A sliding fence has to lock on an upright plate. On one side a jaw of the fence hooks behind a rail; this part grips the plate's other edge and pulls the jaw tight. x is measured back from the plate's front face, y across, z up.

- The plate's edge is flat at y 58 from x 0 to x 1. Behind that it is a 45 degree undercut, from x 1, y 58 to x 4.5, y 54.5.
- The fence has a lug in front of the plate, reaching forward to x -25. Its outer face is at y 57, falling to 56.6 at the front, from z 27 to 52.5.
- An M6 bolt passes through the lug at x -15, z 41. Its end reaches y 64.9, and a hand lever turns it, with up to 900 N of pull.
- With the bolt slack, the fence must slide freely.
- The part must not turn with the bolt.
- Wood dust; 40,000 a year.

The shoe works as a small lever. Its heel rests on the front of the lug, the bolt pulls in between, and a 45 degree nose bears on the plate's undercut. The nose draws the fence sideways and against the plate at once.

Between heel and nose the inner face is relieved to y 58.2, 1.2 mm clear of the lug and 0.2 mm clear of the plate's flat edge, so the shoe can rock and clamp. The bolt sits nearer the heel, so only a quarter to a third of its 900 N reaches the nose. That follows from the bolt's given place.

At the threaded hole the shoe is 7.3 mm thick and 25 mm high. Bending there is at most about 33 MPa, which suits die-cast A380. The profile has no undercut along the die's pull, and only the M6 hole is drilled and tapped.

The long nose lies along the straight undercut, which keeps the shoe from turning with the bolt.

The part in CadQuery (millimetres):

```python
"""Clamp shoe."""

import math
import cadquery as cq

DRAFT = 1.5
DOVETAIL_Y = 59
LOCK_X = -15
LOCK_Z = 41
LOCK_SPAN = (27, 52.5)
SHOE_Y = 65.5


def rise(length, angle=DRAFT):
    return length * math.tan(math.radians(angle))


def shoe_casting():
    heel = 57 - rise(22, 1)
    profile = [(-26, heel), (-21.5, heel), (-21, 58.2), (0.8, 58.2), (4.2, DOVETAIL_Y - 4.2), (6, DOVETAIL_Y - 4.2), (6, SHOE_Y + 1), (-26, SHOE_Y + 1)]
    z0, z1 = LOCK_SPAN
    outline = (
        cq.Sketch()
        .polygon([(5.2, z0 + 0.5), (5.2, z1), (-24.8, z1), (-24.8, z0), (5.2, z0 + 0.5)])
        .vertices(">X")
        .fillet(1)
        .reset()
        .vertices("<X")
        .fillet(9)
        .reset()
    )
    pad = cq.Workplane("XZ", origin=(0, 54, 0)).placeSketch(outline).extrude(54 - SHOE_Y, taper=DRAFT)
    keep = cq.Workplane("XY", origin=(0, 0, 20)).polyline(profile).close().extrude(40)
    return pad.intersect(keep)


# The M6 tapped hole runs right through the shoe.
result = (
    shoe_casting()
    .faces(">Y")
    .workplane(origin=(LOCK_X, SHOE_Y, LOCK_Z))
    .hole(6)
)
```
